In a tap's valve this piece turns with the lever, 90° for temperature, and carries the stem that rocks for flow. Heights are from the top of the disc carrier sliding beneath. The housing is 25.3 mm wide inside up to its roof at 3.5, under which lies a 0.5 mm washer, 18 by 21. Its neck, 17.15 mm narrowing to 16.9, ends at 14.9. Two stops, 30° wide, reach in to radius 10.6 below the roof; their middles lie 135° and 315° from the stem's rocking line at cold, counted toward hot. The 8 mm square stem rocks 12.5° each way on a 4 mm pin, 16 long, at 10.9. The carrier's rails, 14 long, 8 wide and 2 high, slide 4.1 mm; its jaws, 9.9 long, rise 3. Two 3 mm rollers, 2.5 long, with springs 2.5 wide, 6.8 long free and 5.5 fitted, press on it 6.35 mm to each side, in tracks 0.6 deep whose ramps they climb past half flow. Above the neck a limit ring needs resetting in 15° steps. Stops take 6 N·m, near water of 80 °C. Make 20,000 a year.

So many guides in one small piece call for moulding, and hot water with 6 N·m calls for a stiff plastic: PPS-GF40.

Two lugs on the flange meet the housing's stops. Each is 60° wide, since 180 − 30 − 90 = 60. Each takes 6,000 / (2 × 11.5) = 261 N.

The stem's slot is narrowest at the pin and opens at 12.5° above and below it, so its end walls are the flow stops. Below, it widens for the carrier's jaws, and a channel 2.2 mm deep guides the rails; it is 8.2 wide at its ends and 8.3 between them, where the slot's draft opens it. Slides in the mould form the pin's holes; once the piece is in the neck, the pin can't come out.

Pockets beside the channel hold rollers and springs. The spring bores leave only about 0.7 mm to the outside, which is the piece's thin spot. On top, 24 splines, 2.5 mm high, give the 15° steps.

The model, in FreeCAD:

```python
"""Stem holder. z = 0 is the seat that the valve stands on; the disc carrier's top, the brief's datum, is at FLANGE_Z = 13.6."""

from math import cos, radians, sin, tan

import FreeCAD as App
import Part
from FreeCAD import Vector

PLAY = 0.1                       # more room for the rails and the rollers
FINE = 0.05                      # room round the stem, its pin and the rollers
MOULD_PLAY, GATE_FLAT, ROOT_R = 0.3, 0.3, 0.5
DRAFT = 0.6
TILT, TURN = 25, 90
DISC_FLOAT = 0.3
PLATE_T = 5
DISC_T = 2.5
CARRIER_T = 3.3
RAIL_L = 14
RAIL_W = 1.4
RAIL_H = 2
JAW_T = (2.4, 1.6)
FLANGE_D = 24.9
FLANGE_T = 3
JOURNAL_D = 17
STOP_R = 10.6
STOP_ARC = 30
SPLINES, SPLINE_D, SPLINE_H = 24, (15.4, 16.6), 2.5
HOUSING_D = 28
NECK_TOP = 28.5
PIVOT_Z = 24.5
PIN_D = 4
STEM_SQUARE = 8
STEM_HEEL = 5.5
STEM_ARM = 9.5
TIP_D = 5
ROLLER_D, ROLLER_L, ROLLER_Y = 3, 2.5, 6.35      # two sprung rollers must climb the carrier's ramps past half flow: 3 N more at the grip
RAMP_H = 0.6
SPRING_D = 2.5
SPRING_L = 5.5
FIXED_Z = PLATE_T + DISC_FLOAT                   # the fixed disc floats on its seal
MOVING_Z = FIXED_Z + DISC_T
CARRIER_Z = MOVING_Z + DISC_T
FLANGE_Z = CARRIER_Z + CARRIER_T
LEAN = TILT / 2
STROKE = 2 * STEM_ARM * sin(radians(LEAN))
SPRING_Z = FLANGE_Z - RAMP_H + ROLLER_D
STOP_START = -(TURN + STOP_ARC) / 2              # the notches between the flange's lugs begin 90° on from here

ORIGIN = Vector(0, 0, 0)
Y_AXIS = Vector(0, 1, 0)
Z_AXIS = Vector(0, 0, 1)


def polar(r, angle):
    return r * cos(radians(angle)), r * sin(radians(angle))


def drafted(d, z0, z1):
    """A moulded barrel that narrows upward."""
    return Part.makeCone(d / 2, d / 2 - (z1 - z0) * tan(radians(DRAFT)), z1 - z0, Vector(0, 0, z0))


def sectors(r0, r1, arc, start, z0, z1):
    """Two opposite ring sectors that begin at the angle start."""
    base = Vector(0, 0, z0)
    sector = Part.makeCylinder(r1, z1 - z0, base, Z_AXIS, arc).cut(Part.makeCylinder(r0, z1 - z0, base))
    sector = sector.rotated(ORIGIN, Z_AXIS, start)
    return sector.fuse(sector.rotated(ORIGIN, Z_AXIS, 180))


def gate_flat(x, z):
    """A drafted flat that starts at x and z, so that the gate's scar stands clear of the bore round it."""
    block = Part.makeBox(HOUSING_D, HOUSING_D, 2 * HOUSING_D, Vector(0, -HOUSING_D / 2, -HOUSING_D))
    return block.rotated(ORIGIN, Y_AXIS, -DRAFT).translated(Vector(x, 0, z))


def splines(z):
    """The holder's star of splines."""
    root, tip = SPLINE_D
    points = [polar((tip if k % 2 else root) / 2, 180 * k / SPLINES) for k in range(2 * SPLINES)]
    lower = [Vector(x, y, z) for x, y in points]
    # all flanks are equally far from the axis, so the draft just scales the star
    flank = Vector(0, 0, z).distanceToLine(lower[0], lower[1] - lower[0])
    scale = 1 - SPLINE_H * tan(radians(DRAFT)) / flank
    upper = [Vector(x * scale, y * scale, z + SPLINE_H) for x, y in points]
    outlines = [lower, upper]
    for k in range(len(points)):
        outlines.append([lower[k - 1], lower[k], upper[k], upper[k - 1]])
    faces = [Part.Face(Part.makePolygon(outline + [outline[0]])) for outline in outlines]
    return Part.Solid(Part.Shell(faces))


def rounded(length, width, z):
    """A slot's outline with rounded corners."""
    r = RAIL_W / 2
    x, y = length / 2 - r, width / 2 - r
    corners = [(x, y), (-x, y), (-x, -y), (x, -y)]
    arcs = [
        Part.makeCircle(r, Vector(cx, cy, z), Z_AXIS, 90 * k, 90 * (k + 1))
        for k, (cx, cy) in enumerate(corners)
    ]
    edges = []
    for k, arc in enumerate(arcs):
        following = arcs[(k + 1) % 4]
        edges += [arc, Part.makeLine(arc.Vertexes[-1].Point, following.Vertexes[0].Point)]
    return Part.Wire(edges)


top, slot_w = NECK_TOP + SPLINE_H, STEM_SQUARE + 2 * FINE
slot = [(FLANGE_Z, TIP_D + 2 * JAW_T[0] + STROKE + 1.4)]
for z in (PIVOT_Z - STEM_HEEL + 1, PIVOT_Z, top):    # the slot's ends stop the stem, above and below its pin
    slot.append((z, STEM_SQUARE / cos(radians(LEAN)) + 2 * abs(z - PIVOT_Z) * tan(radians(LEAN))))

holder = (
    Part.makeCylinder(FLANGE_D / 2, FLANGE_T, Vector(0, 0, FLANGE_Z))
    .cut(gate_flat(FLANGE_D / 2 - GATE_FLAT, FLANGE_Z))
    .cut(sectors(JOURNAL_D / 2, FLANGE_D, TURN + STOP_ARC, 90 + STOP_START, FLANGE_Z, FLANGE_Z + FLANGE_T))
    .fuse(drafted(2 * (STOP_R - MOULD_PLAY), FLANGE_Z, FLANGE_Z + FLANGE_T))
    .removeSplitter()
    .fuse(drafted(JOURNAL_D, FLANGE_Z + FLANGE_T, NECK_TOP))
    .removeSplitter()
)
neck_root = [
    e for e in holder.Edges
    if isinstance(e.Curve, Part.Circle)
    and abs(e.Curve.Radius - JOURNAL_D / 2) < 0.01
    and abs(e.Curve.Center.z - FLANGE_Z - FLANGE_T) < 0.01
]
holder = holder.makeFillet(ROOT_R, neck_root).fuse(splines(NECK_TOP))

stem_slot = Part.makeLoft(
    [rounded(length, slot_w + 2 * abs(z - PIVOT_Z) * tan(radians(DRAFT)), z) for z, length in slot],
    True,
    True,
)
rail_slot = Part.Face(rounded(RAIL_L + STROKE + 0.6, slot_w + PLAY, FLANGE_Z)).extrude(Vector(0, 0, RAIL_H + 0.2))
roller_w, roller_l = ROLLER_D + PLAY, ROLLER_L + MOULD_PLAY + FINE
rollers = [
    Part.makeBox(roller_w, roller_l, ROLLER_D, Vector(-roller_w / 2, y - roller_l / 2, FLANGE_Z))
    for y in (ROLLER_Y, -ROLLER_Y)
]
springs = [
    Part.makeCylinder((SPRING_D + MOULD_PLAY) / 2, SPRING_Z + SPRING_L - FLANGE_Z, Vector(0, y, FLANGE_Z))
    for y in (ROLLER_Y, -ROLLER_Y)
]
pin = Part.makeCylinder((PIN_D + FINE) / 2, 2 * JOURNAL_D, Vector(0, -JOURNAL_D, PIVOT_Z), Y_AXIS)

result = holder
for tool in [stem_slot, rail_slot] + rollers + springs + [pin]:
    result = result.cut(tool)
result = result.removeSplitter()
Part.show(result)
```
